A small robot arm needs an upright that holds its shoulder servo on the turntable. Measure forward from the turntable's axis, up from its top face, and sideways from the axis.

The turntable is 60 mm square and 5 thick; its cut-outs will follow your part. The servo lies on its side, output axis at 4 forward and 33 up, case to the rear. Its ears bear on a face 13 mm to the side, and its output points back across the axis. The case is 40.4 x 20 with its middle 10.1 behind the output; the ears are 54.5 long, with holes on 49.5 x 10 and a 1.5 mm rib on the output side. A nut on the axis needs 6.5 mm of radius. A stay 25 high will brace the servo's side at 25 to 30 forward.

Torque is 0.39 N m held and 1.4 at stall. The servo should stay visible. Ten a year.

Between the ears' face at 13 mm and the nut at 6.5 there's room for one plate. I cut it by laser from 5 mm acrylic, which leaves the servo in view and stays 8 mm from the axis.

The servo's rear bolts come 31 mm behind the axis, just past the turntable's edge. So the plate overhangs to 48 mm at the back, and its lower rear corner is cut away at a slant where it carries nothing. It's 55 mm high, which leaves 11.75 above the window.

The window is 40.9 x 20.5, with a slot for the ears' ribs so that the ears lie flat. Four 3.4 mm holes take M3 bolts.

Two tabs, each 18 wide and 5 deep, go through the turntable and are cemented. Both plates are annealed after cutting, for two hours at 80 °C, or the cement would craze their edges. The tabs' centres are 25 mm apart, so a stall puts 1.4 / 0.025 = 56 N on each, or 0.6 MPa over its section. The free corners are rounded, to 6 mm at the front and 18 at the rear.

The model, in CadQuery:

```python
"""Cheek. Stands on the turntable, with the shoulder servo in its window.

Drawn lying flat: x is forward from the turntable's axis, y up from its top face.
z = 0 is the face that the ears bear on, 13 mm to the side of the axis, and z runs toward the axis.
"""

import cadquery as cq

THICK = 5
M3_CLEAR = 3.4
STANDARD = dict(  # standard-size hobby servo, 25-tooth spline
    length=40.4, width=20, ears=54.5, hole_pitch=49.5, hole_rows=(-5, 5), nose=10.1, rib=1.5)
WINDOW_PLAY = 0.5
RIB_SLOT_W = 2.5  # in both ends of a standard servo's window: takes the rib, so that the ear lies flat on the plate
TOP_T = 15
LEG_H = 115
DECK = LEG_H + TOP_T
TABLE = 60  # turntable, square
BUSH_FLANGE_T = 1
TURNTABLE_Z = DECK + THICK + BUSH_FLANGE_T
TURNTABLE_TOP = TURNTABLE_Z + THICK
SHOULDER_U, SHOULDER_Z = 4, 174
CHEEK_TOP, CHEEK_REAR, CHEEK_HEEL = 55, 48, 18  # above the turntable; behind the turntable's axis; where the overhang starts to undercut
CHEEK_FRONT_R, CHEEK_REAR_R = 6, 18
CHEEK_TAB, CHEEK_TAB_U = 18, 12.5


def servo_seat(servo, at, hole):
    """The window and the ear holes for a servo whose output lies at `at`."""
    middle = servo["nose"] - servo["length"] / 2
    seat = cq.Workplane("XY", origin=(at[0] + middle, at[1], 0))
    window = seat.rect(servo["length"] + WINDOW_PLAY, servo["width"] + WINDOW_PLAY).extrude(THICK)
    rib_slot = seat.slot2D(servo["ears"] + servo["rib"], RIB_SLOT_W).extrude(THICK)
    ear_holes = [(side * servo["hole_pitch"] / 2, y) for side in (-1, 1) for y in servo["hole_rows"]]
    screws = seat.pushPoints(ear_holes).circle(hole / 2).extrude(THICK)
    return window.union(rib_slot).union(screws)


half = TABLE / 2
plate = (
    cq.Workplane("XY")
    .polyline([(-half, 0), (half, 0), (half, CHEEK_TOP), (-CHEEK_REAR, CHEEK_TOP), (-CHEEK_REAR, CHEEK_HEEL)])
    .close()
    .extrude(THICK)
    .edges("|Z and >X and >Y").fillet(CHEEK_FRONT_R)
    .edges("|Z and <X").fillet(CHEEK_REAR_R)
)
tabs = (
    cq.Workplane("XY")
    .pushPoints([(-CHEEK_TAB_U, -THICK / 2), (CHEEK_TAB_U, -THICK / 2)])
    .rect(CHEEK_TAB, THICK)
    .extrude(THICK)
)

result = plate.union(tabs).cut(servo_seat(STANDARD, (SHOULDER_U, SHOULDER_Z - TURNTABLE_TOP), M3_CLEAR))
```
